In a tiny servo's train this gear takes the second reduction and passes on the third. It turns on a fixed 1.0 mm steel pin, greased, at up to 4,500 rpm and with about 6 N mm at stall. Heights are from its underside.

- Driven from +X, 4.25 mm away, by 10 teeth: module 0.18, 22.5 degrees, shift 0.3, 2.24 mm over the tips, height 0 to 0.9. Reduction 3.8.
- Drives, 4.65 mm away at -X, a 38-tooth wheel: module 0.18, 20 degrees, shift -0.25, 7.12 mm over the tips, height 0.9 to 1.7. Reduction 2.92.
- Another gear rests on its top at 1.95.
- Fixed bosses limit its radius to 3.6 mm at the bottom. Above 0.9 a passing wheel limits it to 1.6 mm.
- It rests on a pad 1.8 mm across. Round that the floor is 0.5 mm below, out to a radius of 2.4 mm, then 0.1 mm below.

The mould shop fills a flat acetal disc only from 0.8 mm of thickness. Make 200,000 a year.

The wheel has to slip under its neighbour at 0.9 mm with room for float and tilt, so it is only 0.6 mm thick. That is too thin for acetal in this shop, so the gear is PA6. The load allows it: at stall the pinion's teeth carry about 6 / 1.19 = 5 N.

The ratios give 38 teeth below and 13 above. The wheel is 6.98 mm over the tips and clears the bosses by 0.11 mm. The pinion is 2.9 mm over the tips and clears the passing wheel by 0.15 mm. It rises to 1.95 mm, where its end carries the next gear.

The gear is moulded finished, with a 1.03 mm bore. Its gate is under the wheel, 1.8 mm from the axis, where the floor is deeper. A dimple 0.1 mm deep leaves the scar 0.6 mm of room. The wheel also has a 0.8 mm hole, 2.2 mm from the axis.

The model, in CadQuery:

```python
"""Second gear."""

import math
import cadquery as cq

DRAFT = 0.6
SLOPE = math.tan(math.radians(DRAFT))
LEAD_IN = 0.1
RUNNING = 0.03
OUTPUT_TO_B = 4.65
B_TO_A = 4.25
PIN_B_D = 1.0
BACKLASH, TIP_PLAY = 0.025, 0.05


def involute(angle):
    return math.tan(angle) - angle


def mesh(module, pinion, wheel, distance, angle, shift, pinion_d, wheel_d):
    """A shifted pinion, and the wheel that runs with it at that centre distance; pinion_d and wheel_d are measured over the tips.

    Each is given as module, count, shift, angle, tip, root.
    """
    alpha = math.radians(angle)
    working = math.acos(module * (pinion + wheel) / 2 * math.cos(alpha) / distance)
    shifts = (pinion + wheel) * (involute(working) - involute(alpha)) / (2 * math.tan(alpha))
    return ((module, pinion, shift, angle, pinion_d / 2, distance - wheel_d / 2 - TIP_PLAY),
            (module, wheel, shifts - shift, angle, wheel_d / 2, distance - pinion_d / 2 - TIP_PLAY))


_, WHEEL_2 = mesh(0.18, 10, 38, B_TO_A, 22.5, 0.3, 2.24, 6.98)
PINION_2, _ = mesh(0.18, 13, 38, OUTPUT_TO_B, 20, 0.6, 2.9, 7.12)
LOW = 11.8
HIGH = 13.75
WHEEL_2_TOP = 12.4
WEB_HOLE, WEB_HOLE_AT, DISH_DEPTH, GATE_DIMPLE = 0.8, 2.2, 0.1, 0.7
GATE_AT = 1.8  # from the gear's axis, over the deeper floor


def polar(radius, degrees):
    return radius * math.cos(math.radians(degrees)), radius * math.sin(math.radians(degrees))


def drafted_pin(d, long):
    """A peg or core pin along +Z, d at its root."""
    r, r_end = d / 2, d / 2 - long * SLOPE
    return (
        cq.Workplane("XZ")
        .polyline([(0, 0), (r, 0), (r_end, long), (0, long)])
        .close()
        .revolve(360, (0, 0), (0, 1))
    )


def bore(d, long):
    """A straight bore along +Z with its lead-in."""
    r, ease = d / 2, LEAD_IN / 2
    return (
        cq.Workplane("XZ")
        .polyline([(0, 0), (r + ease, 0), (r, ease), (r, long), (0, long)])
        .close()
        .revolve(360, (0, 0), (0, 1))
    )


def toothed(teeth, tooth_at=None, gap_at=None):
    """A spur gear's outline, with a tooth or a gap in the direction given."""
    m, z, shift, angle, tip, root = teeth
    pitch, alpha = 360 / z, math.radians(angle)
    base = m * z / 2 * math.cos(alpha)

    def half_tooth(r):
        return math.degrees((math.pi / 2 + 2 * shift * math.tan(alpha) - BACKLASH / m / 2) / z + involute(alpha) - involute(math.acos(base / r)))

    def under(r):
        """How low an arc dips that is tangent to both flanks of a gap at the radius r."""
        gap = math.radians(pitch / 2 - half_tooth(r))
        return r * (math.cos(gap) - math.sin(gap) * math.tan(math.pi / 4 - (gap + math.acos(base / r)) / 2))

    start = min((base + (tip - base) * k / 500 for k in range(500)), key=lambda r: abs(under(r) - root))
    flank = [(r, half_tooth(r)) for r in (start + (tip - start) * (k / 4) ** 1.5 for k in range(5))]
    first = tooth_at if gap_at is None else gap_at + pitch / 2
    outline = cq.Workplane("XY").moveTo(*polar(start, first - flank[0][1]))
    for a in (first + k * pitch for k in range(z)):
        outline = (
            outline
            .spline([polar(r, a - half) for r, half in flank[1:]], includeCurrent=True)
            .threePointArc(polar(tip, a), polar(tip, a + flank[-1][1]))
            .spline([polar(r, a + half) for r, half in flank[-2::-1]], includeCurrent=True)
            .threePointArc(polar(root, a + pitch / 2), polar(start, a + pitch - flank[0][1]))
        )
    return outline.close()


def compound_gear(wheel, pinion, thick, high, axle):
    """A wheel with its pinion on top."""
    return (
        wheel.extrude(thick)
        .union(pinion.extrude(high - thick).translate((0, 0, thick)))
        .cut(bore(axle + RUNNING, high))
    )


gear = compound_gear(toothed(WHEEL_2, gap_at=0), toothed(PINION_2, tooth_at=180), WHEEL_2_TOP - LOW, HIGH - LOW, PIN_B_D)
gear = gear.cut(cq.Workplane("XY").moveTo(0, WEB_HOLE_AT).circle(WEB_HOLE / 2).extrude(HIGH - LOW))
# the gate lies in a dimple, 0.6 over the deeper floor
gear = gear.cut(drafted_pin(GATE_DIMPLE, DISH_DEPTH).translate((0, -GATE_AT, 0)))

result = gear
```
